A hand-operated ball valve is loaded through one end of its body. This part closes that end and holds the second seat. Distances run from the ball's centre toward the open end.

- Body: 39 mm bore from 14 to 22.5 mm, a lead-in that opens to 40.2 mm at the shoulder at 24 mm, then a 2.65 mm wide thread relief and an M45 × 1.5 thread to the body's face at 33 mm.
- Seat: 33.2 mm outside, 24 mm bore, starting at 12.7 mm. The O-ring behind it needs a floor at 18 mm.
- A plain flange, 24 mm bore, is bolted metal to metal against the body's face. The joint to it must be sealed, and so must the joint to the body.
- The valve must stay closed as a unit when that flange is off.
- Glycol coolant, 5 to 65 °C. At 30 bar the thrust is 3.6 kN.
- 3,000 a year.

Screwing the part to a shoulder fixes the seat's position without adjustment, and keeps the valve whole when it is unbolted. I turn it from 316 hollow bar.

The 38.8 mm spigot carries a 35.5 × 2 mm O-ring in a groove 35.8 mm across. In the 39 mm bore that leaves 1.6 mm, a 20% squeeze, and keeps the thread dry. The seat's pocket is 33.4 mm wide and stops at 18 mm, 1 mm short of that groove, so the groove has solid metal under it.

The back sits 0.1 mm below the body's face, so the flange closes on the body and not on this part. A 28 × 2 mm O-ring in the back has 1.5 mm of depth measured from the body's face, a 25% squeeze.

Two 3 mm holes for a pin spanner lie outside that ring.

CAD program (CadQuery, mm):

```python
"""Isolation retainer. The origin is the ball's centre; the open end lies toward -z, so the brief's distances are negative here."""

import cadquery as cq

PORT = 24
CAVITY_END = 14
POCKET_D = 33.4
POCKET_FLOOR = 18
SPIGOT_D, SPIGOT_GROOVE_D, SPIGOT_GROOVE_W, SPIGOT_GROOVE_AT = 38.8, 35.8, 2.65, 19
M45 = 45
M45_PITCH = 1.5
RETAINER_HEAD, RETAINER_SUNK, SPANNER_HOLE, SPANNER_R, SPANNER_DEPTH = 9, 0.1, 3, 18.7, 4
FACE_GROOVE_D, FACE_GROOVE_BORE, FACE_GLAND = 32, 26.6, 1.5  # the flange closes metal to metal on the body, over an O-ring 28 x 2
ISOLATION_FACE = -33


def section(*points):
    """Half the section of a round piece, from (diameter, z) corners."""
    return cq.Workplane("XZ").polyline([(d / 2, z) for d, z in points]).close()


def make_ring(outside, bore, thickness):
    return cq.Workplane("XY").circle(outside / 2).circle(bore / 2).extrude(thickness)


def make_face_groove(z):
    return make_ring(FACE_GROOVE_D, FACE_GROOVE_BORE, FACE_GLAND).translate((0, 0, z))


RETAINER_POCKET = [(POCKET_D, -CAVITY_END), (POCKET_D, -POCKET_FLOOR), (PORT, -POCKET_FLOOR)]


def retainer_outside(face):
    """From the tip to the back: spigot, shoulder and thread."""
    shoulder, back, lead = face + RETAINER_HEAD, face + RETAINER_SUNK, 0.6 * M45_PITCH
    return [(SPIGOT_D - 1.2, -CAVITY_END), (SPIGOT_D, -CAVITY_END - 0.6), (SPIGOT_D, shoulder),
            (M45 - 2 * lead, shoulder), (M45, shoulder - lead), (M45, back + lead), (M45 - 2 * lead, back)]


face = ISOLATION_FACE

back = face + RETAINER_SUNK
spigot_groove = make_ring(M45, SPIGOT_GROOVE_D, SPIGOT_GROOVE_W).translate(
    (0, 0, -SPIGOT_GROOVE_AT - SPIGOT_GROOVE_W)
)
spanner_holes = (
    cq.Workplane("XY", origin=(0, 0, back))
    .pushPoints([(SPANNER_R, 0), (-SPANNER_R, 0)])
    .circle(SPANNER_HOLE / 2)
    .extrude(SPANNER_DEPTH)
)
retainer = (
    section(*retainer_outside(face), (PORT, back), *RETAINER_POCKET[::-1])
    .revolve(360, (0, 0), (0, 1))
    .cut(spigot_groove)
    .cut(make_face_groove(face))
    .cut(spanner_holes)
)

result = retainer
```
